Inside a robot's chest a wiring loom leaves a 40 mm square steel column and ends in six round panel sockets, three on each side of the column, and this part holds one side's three; 1,200 a year. Each socket has an M12 thread, a nut 14 mm across flats and a plug ring 15 mm across, and is plugged by hand from behind with up to 50 N. Measured from the column's axis and from the lower edge of a steel yoke above, the part must stay below that edge, and the chest shell is later lowered over it through an opening that reaches 83 mm to each side.

Three sockets in one row, 24 mm apart for fingers, would reach past 83 mm and stop the chest from going on. So they are staggered: 35, 51 and 67 mm from the column's axis, with the middle one 18 mm lower. Neighbours are then 24 mm apart, yet the plate ends at 79 mm and clears the opening by 4.

The plate is a flat S235 blank, 59 × 42 mm, laser-cut so that its straight edge can be welded to the column's side. Steel is the obvious choice for a weld to steel, and the powder coat goes on afterwards.

A 50 N push on the outer plug bends it with 50 × 47 = 2,350 N mm at the weld. At 2 mm thick that is 84 MPa of 235.

The holes are 12.3 mm, an easy fit on the threads. The two outer corners are rounded to 6 mm, so they don't catch the shell or the leads.

CAD program (build123d, mm):

```python
"""Socket plate. One stands out from each of the column's sides, and the column's loom ends in them.

X runs outward from the column's axis. Y is up from the plate's mid-height, with the yoke's lower edge at Y = 22.
Z = 0 is the middle of the plate's thickness, which stands 7 mm in front of the column's axis.
The heights 1084, 1093 and 1102 are measured from the floor; the yoke's lower edge is at 1115.
"""

from build123d import *

TUBE = 40
BUST_PLUG = (12, 30)
BUST_SOCKETS = {"left arm": (67, 1102), "screen": (51, 1084), "stop": (-51, 1084), "right arm": (-67, 1102), "camera": (-35, 1102), "eyes": (35, 1102)}
SOCKET_PLATE = (59, 42)
SOCKET_PLATE_T = 2
SOCKET_PLATE_Z = 1093
PANEL_PLAY = 0.3


def holes(points, d):
    """Round holes in the sketch at hand."""
    with Locations(*points):
        Circle(d / 2, mode=Mode.SUBTRACT)


with BuildPart() as plate:
    with BuildSketch() as sketch:
        with Locations((TUBE / 2, 0)):
            Rectangle(*SOCKET_PLATE, align=(Align.MIN, Align.CENTER))
        fillet(sketch.vertices().group_by(Axis.X)[-1], 6)
        holes([(x, z - SOCKET_PLATE_Z) for x, z in BUST_SOCKETS.values() if x > 0], BUST_PLUG[0] + PANEL_PLAY)
    extrude(amount=SOCKET_PLATE_T / 2, both=True)

result = plate.part
```
